Turning this hollow screw sets a pipette's stroke: it climbs 15 mm in a fixed M7 x 0.8 nut of nickel-plated brass, 7 mm long, and carries the plunger's upper stop. Measured up from the nut's top, the thumbwheel that turns it has a hexagonal socket, 8.15 mm across flats at its floor at 21.3 mm and slightly wider above, where the lowest setting ends; the highest ends when a 9 mm cap on the screw's lower end, tapped M6 x 0.5 and 4.4 mm deep, meets the nut's underside. The stop is an M6 x 0.5 calibration screw in the upper end, with 7.1 mm of thread below an O-ring of 1 mm cord and 6.5 mm outer diameter; a rod 3.5 mm across flats passes through, and pulling off its button loads the stop with an estimated 30 N, all in 121 °C steam at times, for 10,000 pipettes a year.

The wheel has to turn the screw while it climbs, so the head is a hexagon, 8 mm across flats, that slides in the socket. Turning from hexagon bar leaves those flats as they come. Stainless steel bears the steam and won't gall in a brass nut.

From the head's underside to the cap's seat is 43.3 mm: 28.3 mm from socket floor to the nut's underside, plus the 15 mm of travel. The thread is 23 mm long, for nut, travel and 1 mm over.

The bore is 4.3 mm, because the rod measures 4.04 mm over its corners. That leaves about 13.9 mm² at the thread's root, and 30 N / 13.9 mm² = 2.2 MPa.

The head is 12 mm long to hold the calibration thread. Above the thread, a smooth 6.2 mm seat squeezes the O-ring 15%, and its friction holds the calibration. The M6 spigot for the cap has a relief at its root, so the cap can seat on the shoulder.

CAD program (FreeCAD, mm):

```python
"""Volume screw. z runs down from the top of its head, which is 39.9 above the nut's top at the 100 uL setting.

SCREW_UP and SCREW_DOWN are the travels from that setting. COUNTER_FLOOR, SOCKET_FLOOR, SCREW_TOP, NUT_TOP and CAP_TOP are stations down the pipette's axis, with the nut's top at 59.8.
"""

import math
import FreeCAD as App
import Part
from FreeCAD import Vector

SCREW_UP, SCREW_DOWN = 8.4, 6.6  # to 205 and 17.5 uL
COUNTER_FLOOR = 58.3
SCREW_D, SCREW_BORE, SCREW_AF, SCREW_HEAD, SOCKET_FLOOR = 7, 4.3, 8, 12, 38.5
SCREW_TOP = SOCKET_FLOOR - SCREW_DOWN - SCREW_HEAD
NUT_TOP = COUNTER_FLOOR + 1.5
NUT_L = 7
CAP_TOP = NUT_TOP + NUT_L + SCREW_UP
SPIGOT_D = 6
SPIGOT_L = 3.6
SPIGOT_RELIEF = (5.3, 1.3)
SCREW_L = CAP_TOP - SCREW_TOP
TRIM_D = 6
TRIM_PITCH = 0.5
TRIM_SEAT, TRIM_TAPPED, TRIM_DRILLED = (6.2, 4), 12, 13.3


def spin(outline):
    """Revolves a closed outline of (station, diameter) corners about z."""
    points = [Vector(d / 2, 0, s) for s, d in outline]
    face = Part.Face(Part.makePolygon(points + points[:1]))
    return face.revolve(Vector(0, 0, 0), Vector(0, 0, 1), 360)


def solid(*corners):
    """Closes a run of corners on the axis."""
    return [(corners[0][0], 0), *corners, (corners[-1][0], 0)]


def polar(r, degrees):
    return r * math.cos(math.radians(degrees)), r * math.sin(math.radians(degrees))


def groove(stations, d):
    return spin([(stations[0], d), (stations[0], 2 * d), (stations[1], 2 * d), (stations[1], d)])


def hexagon(af, length):
    points = [Vector(*polar(af / math.sqrt(3), 60 * k), 0) for k in range(6)]
    return Part.Face(Part.makePolygon(points + points[:1])).extrude(Vector(0, 0, length))


SCREW_OUTLINE = [(0, SCREW_AF - 0.2), (0.5, SCREW_AF + 1.4), (SCREW_HEAD, SCREW_AF + 1.4), (SCREW_HEAD, SCREW_D), (SCREW_L - 0.3, SCREW_D), (SCREW_L, SCREW_D - 0.6),
                 (SCREW_L, SPIGOT_D), (SCREW_L + SPIGOT_L - 0.3, SPIGOT_D), (SCREW_L + SPIGOT_L, SPIGOT_D - 0.6)]

core = TRIM_D - TRIM_PITCH
screw = hexagon(SCREW_AF, SCREW_L + SPIGOT_L)
screw = screw.common(spin(solid(*SCREW_OUTLINE)))
screw = screw.cut(groove((SCREW_L, SCREW_L + SPIGOT_RELIEF[1]), SPIGOT_RELIEF[0]))
screw = screw.cut(spin(solid((0, TRIM_SEAT[0]), (TRIM_SEAT[1], TRIM_SEAT[0]), (TRIM_SEAT[1], TRIM_D), (TRIM_TAPPED, TRIM_D), (TRIM_TAPPED, core), (TRIM_DRILLED, core),
                             (TRIM_DRILLED + 0.2, SCREW_BORE), (SCREW_L + SPIGOT_L, SCREW_BORE))))

result = screw.removeSplitter()
Part.show(result)
```
